- Job: take a small geared stepper's torque, 34 N mm, to a gear wheel in a microscope drive.
- Datum: the motor's mounting face, shaft pointing down.
- Shaft: 5 mm, with two flats 3 mm apart from 4 mm down to its end at 10 mm. A 9 mm boss round it is 1.5 mm high.
- Wheel: 24 teeth, module 1.125, 20°, profile shift −0.2, teeth thinned by 0.15 mm, axis 20.25 mm away. Its teeth end 4.6 mm below the datum. Their underside is a cone, rising from 12.5 mm below the datum at 9.5 mm radius to 7.1 mm below at 16 mm.
- A fixed roof lies 14.1 mm below the datum.
- Ratio 2:1. The pinion must not work its way off the shaft, and the motor goes in sideways with the pinion on it.
- Dry rooms, slow turning both ways. 600 a year.

Half of 24 teeth is 12, few enough for the roots to be undercut. A shift of +0.2 thickens them and matches the wheel's −0.2. Tooth load is 34 / 6.75 = 5 N, well within solid PLA.

The bore is 4.96 mm with flats 2.96 mm apart, a light push fit on the shaft; the flats carry the torque.

A push fit in plastic can creep loose, so a 14 mm collar at the top reaches over the wheel's teeth. If the pinion slips, it drops less than 1 mm and rests on the wheel. The collar's underside is conical, so it prints without support.

At the other end a 16.3 mm flange, 0.8 mm thick, closes the tooth gaps and gives the print a full disc to stand on. It runs under the wheel's cone. The pinion spans 2 to 11.6 mm below the motor, 0.5 mm clear of the boss and 2.5 mm clear of the roof.

CAD program (FreeCAD, mm):

```python
"""Pinion."""

from math import acos, cos, pi, radians, sin, tan

import FreeCAD as App
import Part
from FreeCAD import Vector

MODULE = 1.125
PINION_TEETH = 12
SHIFT = 0.2
BACKLASH = 0.3
SHAFT_D, SHAFT_FLATS = 5, 3
PRESS = 0.04


def gear(teeth, shift, height):
    """Involute teeth at 20 degrees, the first on +x."""
    pitch = MODULE * teeth / 2
    base, root, tip = pitch * cos(radians(20)), pitch - MODULE * (1.25 - shift), pitch + MODULE * (1 + shift)
    involute = lambda r: tan(acos(base / r)) - acos(base / r)
    half = (MODULE * (pi / 2 + 2 * shift * tan(radians(20))) - BACKLASH / 2) / (2 * pitch) + involute(pitch)
    at = lambda r, a: Vector(r * cos(a), r * sin(a), 0)
    radii = [base + (tip - base) * (k / 4) ** 1.5 for k in range(5)]
    outline = []
    for k in range(teeth):
        a = 2 * pi * k / teeth
        rising, falling = ([at(r, a + s * (half - involute(r))) for r in radii] for s in (-1, 1))
        falling.reverse()
        flanks = []
        for points in (rising, falling):
            curve = Part.BSplineCurve()
            curve.interpolate(points)
            flanks.append(curve.toShape())
        outline += [
            Part.makeLine(at(root, a - half), rising[0]),
            flanks[0],
            Part.makeLine(rising[-1], falling[0]),
            flanks[1],
            Part.makeLine(falling[-1], at(root, a + half)),
            Part.makeLine(at(root, a + half), at(root, a + 2 * pi / teeth - half)),
        ]
    return Part.Face(Part.Wire(outline)).extrude(Vector(0, 0, height))


flange = Part.makeCylinder(MODULE * (PINION_TEETH + 2.5) / 2, 0.8, Vector(0, 0, -11.6))
teeth = gear(PINION_TEETH, SHIFT, 8.8).translated(Vector(0, 0, -10.8))
# reaches over the gear, so the pinion can't drop off
collar = Part.makeCone(5.5, 7, 1.5, Vector(0, 0, -4.2)).fuse(Part.makeCylinder(7, 0.7, Vector(0, 0, -2.7)))
toothed = teeth.fuse(collar).rotated(Vector(0, 0, 0), Vector(0, 0, 1), 180 / PINION_TEETH)

# flats for the stepper's shaft
flats = SHAFT_FLATS - PRESS
shaft = Part.makeBox(SHAFT_D, flats, 7.5, Vector(-SHAFT_D / 2, -flats / 2, -11.6))
above = Part.makeBox(SHAFT_D, SHAFT_D, 2.1, Vector(-SHAFT_D / 2, -SHAFT_D / 2, -4.1))
bore = Part.makeCylinder((SHAFT_D - PRESS) / 2, 9.6, Vector(0, 0, -11.6)).common(shaft.fuse(above))

result = flange.fuse(toothed).cut(bore).removeSplitter()
Part.show(result)
```
